Conveyor rollers turn on ball bearings with a round bore, but their fixed axles are hexagon bar. Something has to fill the space between the two at each roller end: 12 per machine, 2,400 a year.

- Bearing: 6002, 15 mm bore, 9 mm wide. Its inner ring is about 20 mm across at the face, and the outer ring turns.
- Axle: plated steel hexagon, 11 mm across flats. It must slide through by hand after the piece is in its bearing.
- The piece must stay in the bearing when the axle is drawn out.
- Space outside the bearing: 4 mm to a fixed steel wall, which it should not fill.
- Load: up to 250 N across the axle, with no rotation between axle and inner ring.
- Dry, indoors, no lubrication.

Nothing slides here in service, so a plain acetal bush will do. It is turned from bar and then broached to a hexagon.

The body is 15.1 mm across, 0.1 mm over the bearing's bore, and 9 mm long. The press fit holds it when the axle comes out, and a 0.4 mm chamfer starts it. The hexagon is 11.2 mm across flats. Pressing closes it slightly, and the 0.2 mm allowance keeps the plated axle sliding.

At the hexagon's corners the wall is still 1.1 mm thick. The load rests on one flat of about 6.35 x 9 mm: 250/57 = 4.4 MPa, which is light for acetal.

A 19 mm flange, 2.5 mm thick, stops the bush at the right depth. It touches only the inner ring, so it doesn't rub on the turning one, and it leaves 1.5 mm to the steel wall.

The part in CadQuery (millimetres):

```python
"""Axle bush."""

import math

import cadquery as cq

BEARING = (15, 32, 9)
PRESS = 0.1
HEX_HOLE = 11.2
AXLE_BUSH_FLANGE = (19, 2.5)

bush = (
    cq.Workplane("XY")
    .circle((BEARING[0] + PRESS) / 2)
    .extrude(BEARING[2])
    .faces(">Z")
    .edges()
    .chamfer(0.4)
)
flange = cq.Workplane("XY").circle(AXLE_BUSH_FLANGE[0] / 2).extrude(-AXLE_BUSH_FLANGE[1])
hex_hole = (
    cq.Workplane("XY")
    .polygon(6, HEX_HOLE / math.cos(math.pi / 6))
    .extrude(2 * BEARING[2], both=True)
)

result = bush.union(flange).cut(hex_hole)
```
